The upper run of a rubber track needs a support that it can slide along at up to 1.3 m/s. Two go under each track, one on each side of its 34 mm wide drive lugs, between 20 and 60 mm from the track's middle. Allow 200 N on each, with mud, water and a temperature swing of 60 K.

Datum: the centre of the front cross rod, x to the rear, z up. Three fixed rods of 12 mm carry the support, at (0, 0), (57, −1) and (387, −21). Spacer tubes of 16 mm on the first and the last rod keep it in place sideways. The taut track's inner face passes 39.5 above the datum and falls 6.9 per 100 mm. A steel wall with its top at z = −38 stands at x = 565 to 577 and may help to carry.

A tensioner nut at (453, −50) needs 30 mm of free radius for a spanner. The suspension moves below: its 32 mm pivot tube crosses at (175, −14), and a 12 mm rod rises to (68, −29). Stay between x = −130 and 600. We build 240 a year.

Rubber sliding at walking pace in water and mud asks for a smooth plastic that needs no oil and hardly swells, so I choose acetal. The rail is a flat profile, laser cut from 10 mm plate, with no tooling.

It is 680 mm long, and its top edge follows the track 2 mm below the taut line. Both ends drop 10 mm over 22 mm, so the track runs on without catching. The body is 17 mm deep and deepens where it is held: round the two front rods, at the rear rod, and at a foot that rests on the steel wall. Between the last two it arches over the tensioner nut and leaves the spanner its room. It passes 6 mm above the pivot tube and 9 mm above the suspension's rod at its highest.

Acetal grows about 0.11 mm per metre and kelvin. Over the 387 mm between the outer rods, 60 K makes 2.6 mm. The front holes are round, 12.5 mm, and the rear one is a slot with 3.25 mm of play each way.

The part in build123d (millimetres):

```python
"""Slide rail, drawn flat: x to the rear, y up. The brief's datum, the centre of the front cross rod, is at (-325, 201)."""

import math
from build123d import *

BAND = 12
GROUSER = 12
SPROCKET = (-510, 183)
SPROCKET_D = 140
WHEEL_D = 76
WHEEL_Z = GROUSER + BAND + WHEEL_D / 2
IDLER_D = 160
IDLER = (496, GROUSER + BAND + IDLER_D / 2)
FRONT_WHEEL = (-462, WHEEL_Z)
ROD_D = 12
SLIDE_RODS, REAR_ROD = [(-325, 201), (-268, 200)], (62, 180)
BEAM_X = (128, 246)
WALL_H = 90
BEAM_Z = 118
SPANNER_ROOM = 30
SLIDE_X, SLIDE_T, SLIDE_H, SLIDE_GAP = (-425, 255), 10, 17, 2  # the rails under the track's top run
RAMP = (22, 10)  # length and height, at both ends


def polar(r, angle, centre=(0, 0)):
    return centre[0] + r * math.cos(math.radians(angle)), centre[1] + r * math.sin(math.radians(angle))


def bearing_of(a, b):
    """The direction from a to b, in degrees."""
    return math.degrees(math.atan2(b[1] - a[1], b[0] - a[0]))


def closed(runs):
    """The face inside runs (a point, or three points of an arc), joined by lines."""
    edges = []
    for run, after in zip(runs, runs[1:] + runs[:1]):
        if len(run) == 3:
            edges.append(Edge.make_three_point_arc(*run))
        if (Vector(run[-1]) - Vector(after[0])).length > 1e-6:
            edges.append(Edge.make_line(run[-1], after[0]))
    face = Face(Wire(edges))
    return face if face.normal_at().Z > 0 else -face


def outline(*corners):
    """A polygon; a third number rounds that corner."""
    runs = []
    for before, corner, after in zip(corners[-1:] + corners[:-1], corners, corners[1:] + corners[:1]):
        p = Vector(corner[:2])
        if len(corner) == 2:
            runs.append([p])
            continue
        a, b = (Vector(before[:2]) - p).normalized(), (Vector(after[:2]) - p).normalized()
        half, r = math.acos(a.dot(b)) / 2, corner[2]
        runs.append([p + a * (r / math.tan(half)), p + (a + b).normalized() * (r / math.sin(half) - r), p + b * (r / math.tan(half))])
    return closed(runs)


def wrap_angles(circles):
    """Where a band round the circles (centre, radius; anticlockwise) meets each, and how far it lies on it."""
    leave = [bearing_of(a, b) - math.degrees(math.acos((r - s) / math.dist(a, b))) for (a, r), (b, s) in zip(circles, circles[1:] + circles[:1])]
    return [(leave[k - 1], (leave[k] - leave[k - 1]) % 360) for k in range(len(circles))]


def wrap(*circles):
    return closed([[polar(r, start + span * f, c) for f in (0, 0.5, 1)] for (c, r), (start, span) in zip(circles, wrap_angles(circles))])


def pierce(spots, d):
    with Locations(*spots):
        Hole(d / 2)


def track_circles(offset):
    return (SPROCKET, SPROCKET_D / 2 + offset), (FRONT_WHEEL, WHEEL_D / 2 + offset), (IDLER, IDLER_D / 2 + offset)


def under_top_run(x, depth=0):
    """The place at x that lies so far under a slide rail's top edge."""
    out = wrap_angles(track_circles(0))[0][0]
    x0, z0 = polar(SPROCKET_D / 2 - SLIDE_GAP, out, SPROCKET)
    return x, z0 - (x - x0) / math.tan(math.radians(out)) - depth


# It hangs on three tie rods, lies on the beam wall, and arches over the tensioner's nuts; the slot lets it grow in the heat
(x0, x1), (run, rise), foot = SLIDE_X, RAMP, BEAM_Z + WALL_H / 2 + 0.2
(first, _), (second, z), (rear, rear_z), (thrust, beam) = *SLIDE_RODS, REAR_ROD, BEAM_X
edge = lambda x, depth, r: (*under_top_run(x, depth), r)
with BuildPart() as p:
    extrude(outline(edge(x0, SLIDE_H, 2), edge(first - 30, SLIDE_H, 10), (first - 12, z - 13, 10), (second + 12, z - 13, 10), edge(second + 30, SLIDE_H, 10),
                    edge(rear - 45, SLIDE_H, 10), (rear - 14, foot, 10), (rear + 14, foot, 10), edge(thrust - SPANNER_ROOM, SLIDE_H, 10),
                    edge(thrust + SPANNER_ROOM, SLIDE_H, 10), (beam - 40, foot, 10), (x1, foot, 2), edge(x1, rise, 4), edge(x1 - run, 0, 40),
                    edge(x0 + run, 0, 40), edge(x0, rise, 4)), SLIDE_T)
    extrude(wrap(*[((rear + dx, rear_z), ROD_D / 2 + 0.25) for dx in (-3, 3)]), SLIDE_T, mode=Mode.SUBTRACT)
    pierce(SLIDE_RODS, ROD_D + 0.5)

result = p.part
```
